We read the angle of each exoskeleton joint with a potentiometer beside it, driven by a small toothed belt. Your part is the pulley on the joint's own axis. It is fixed to the leg-side face of the output arm and turns with it.

The arm offers a 12 mm bore on the axis and two M3 threads on a 19 mm circle. The belt is GT2, 2 mm pitch and 4 mm wide, and runs from 1.5 to 5.5 mm off the arm's face. The potentiometer's pulley has 20 teeth, and its track covers 340 degrees. The joint that moves most turns 120 degrees. We want as much of the track used as possible, but never its end.

The wearer's leg is close by, so stay within 10 mm of the arm's face, with nothing standing proud. The belt turns only the sensor, so loads are slight. 120 a year.

The tooth count comes first. With 50 teeth the ratio is 50 / 20 = 2.5, and 120 degrees of joint travel turn the potentiometer 300 degrees. That leaves 20 degrees at each end, enough even if the belt goes on one tooth out, which is 18 degrees. With 60 teeth it would need 360, which is past the end of its track.

The pulley is turned from 7075-T6 bar, and the 50 grooves are then cut in its rim. The toothed part is 31.3 mm across and 5 mm wide, so the 4 mm belt has 0.5 mm to spare on each side. A 1 mm flange on the leg's side keeps the belt from running off; on the other side the arm's face does that, so no second flange is needed. A smaller step, 1 mm high, holds the teeth off the arm.

An 11.96 mm pilot centres the pulley in the arm's bore. The two M3 screws are countersunk, which leaves a flat face 7 mm from the arm.

The model, in CadQuery:

```python
"""Joint pulley. GT2, 50 teeth."""

from math import cos, radians, sin
import cadquery as cq

CLEAR = {2.5: 2.9, 3: 3.4, 4: 4.5, 5: 5.5}
SINK = {3: 6.72, 4: 8.96, 5: 11.2}  # ISO 10642 heads
LEAD = 0.3  # lead-in chamfer


def polar(r, angle):
    return (r * cos(radians(angle)), r * sin(radians(angle)))


def bolt_circle(d, count, start=0):
    return [polar(d / 2, start + 360 * k / count) for k in range(count)]


PULLEY_HOLES = bolt_circle(19, 2)
BELT_PITCH = 2
PITCH_LINE = 0.254
BIG_TEETH, TOOTH_W, TOOTH_DEPTH = 50, 1.2, 0.75
BIG_R = BIG_TEETH * BELT_PITCH / radians(360) - PITCH_LINE
PULLEY_Z, TEETH_Z, PULLEY_PILOT = -7, (-6, -1), 12


def profile(points):
    """Half section (r, z) of a round piece."""
    return cq.Workplane("XZ").polyline(points).close()


PULLEY_OUTSIDE = [(BIG_R + 2, PULLEY_Z), (BIG_R + 2, TEETH_Z[0]), (BIG_R, TEETH_Z[0]), (BIG_R, TEETH_Z[1]), (BIG_R - 3, TEETH_Z[1]), (BIG_R - 3, 0),
                  (PULLEY_PILOT / 2 - 0.02, 0), (PULLEY_PILOT / 2 - 0.02, 2 - LEAD), (PULLEY_PILOT / 2 - 0.02 - LEAD, 2)]


def to_axis(outside, bore=0):
    return [(bore / 2, outside[0][1]), *outside, (bore / 2, outside[-1][1])]


def belt_grooves(radius, teeth):
    return (
        cq.Workplane("XY")
        .workplane(offset=TEETH_Z[0])
        .polarArray(radius - TOOTH_DEPTH + TOOTH_W / 2 + 0.3, 0, 360, teeth)
        .slot2D(0.6 + TOOTH_W, TOOTH_W)
        .extrude(TEETH_Z[1] - TEETH_Z[0])
    )


pulley = (
    profile(to_axis(PULLEY_OUTSIDE))
    .revolve(360, (0, 0), (0, 1))
    .cut(belt_grooves(BIG_R, BIG_TEETH))
    .faces("<Z")
    .workplane(origin=(0, 0, PULLEY_Z))
    .pushPoints(PULLEY_HOLES)
    .cskHole(CLEAR[3], SINK[3], 90, depth=10)
)

result = pulley
```
